Reagent leaves a glass syringe through a steel cap that it must not touch. This part lines the way from glass to valve manifold and seals at both ends, at 0.15 MPa. Eight per pump make 2,400 a year.

Datum: the upper end of the glass; heights are upwards. The glass bore is 7.28 mm, with a short polished lead-in. An FKM ring of 5.5 × 1 mm is available to seal there. The cap has a 2.8 mm hole from the datum up to its nose, which ends at 10.3 mm and is 5 mm across. When the cap is screwed home finger-tight, the nose faces the manifold socket's flat floor at 11 mm. The socket is 5.5 mm wide there, with a 1.6 mm passage.

The piston's face rises to 4.8 mm below the datum at the upper stop and must not touch anything. Keep the liquid left inside small.

One piece of PTFE can do the whole lining, because it bears the reagents and is soft enough to seal on a flat floor. It is turned, with its thin end flanged over the cap's nose once it is in the cap.

The plug in the glass is 7.24 mm across and 4.4 mm long, which leaves 0.4 mm to the piston at its stop. Its groove is 5.6 mm in diameter and 1.3 mm wide. With the 7.28 mm bore that leaves 0.84 mm for the 1 mm ring: 16 % squeeze, suitable for a ring that stands still.

The stem is 2.76 mm, to slip into the cap's 2.8 mm hole. The flange is 5 mm across and 0.7 mm thick, and fills the gap between nose and floor, so screwing in the syringe presses it tight. A 1.4 mm bore runs right through and keeps the enclosed volume small.

The part in FreeCAD (millimetres):

```python
"""Cap liner. Keeps the liquid off the cap. Its ring seals in the glass; its tip is flanged over the cap's nose, which presses it on the socket's floor."""

import FreeCAD as App
import Part
from FreeCAD import Vector

BACK_OFF = 0.2
PISTON_GAP = 0.4  # left under the liner at the upper stop, so that no stall there reaches a syringe
MANIFOLD_Z = 204
PORT_DEPTH = 8
GLASS_D = 11
BARREL_Z = (119, 201)
CAP_Z = 196
CAP_L = 15.3
CAP_RECESS = BARREL_Z[1] - CAP_Z
LINER_STEM_D, LINER_BORE, LINER_TIP_D, LINER_RING_Z = 2.8, 1.4, 5, -2.4
LINER_PLUG_L, LINER_NOSE, LINER_L = CAP_RECESS - BACK_OFF - PISTON_GAP, CAP_L - CAP_RECESS, MANIFOLD_Z + PORT_DEPTH - BARREL_Z[1]
PLUG_D = 7.24
PLUG_GROOVE = (5.6, 1.3)


def section(profile):
    """The half section of a turned piece from (diameter, z) corners."""
    points = [Vector(d / 2, 0, z) for d, z in profile]
    return Part.Face(Part.makePolygon(points + points[:1]))


def turned(profile):
    return section(profile).revolve(Vector(0, 0, 0), Vector(0, 0, 1), 360)


def ring_grooves(body, heights, groove):
    d, width = groove
    for z in heights:
        body = body.cut(turned([(d, z - width / 2), (GLASS_D, z - width / 2), (GLASS_D, z + width / 2), (d, z + width / 2)]))
    return body


def liner_profile():
    c, stem = 0.3, LINER_STEM_D - 0.04
    return [(LINER_BORE, -LINER_PLUG_L), (PLUG_D - 2 * c, -LINER_PLUG_L), (PLUG_D, c - LINER_PLUG_L), (PLUG_D, 0), (stem, 0), (stem, LINER_NOSE), (LINER_TIP_D, LINER_NOSE), (LINER_TIP_D, LINER_L), (LINER_BORE, LINER_L)]


liner = turned(liner_profile())
liner = ring_grooves(liner, [LINER_RING_Z], PLUG_GROOVE)

result = liner
Part.show(result)
```
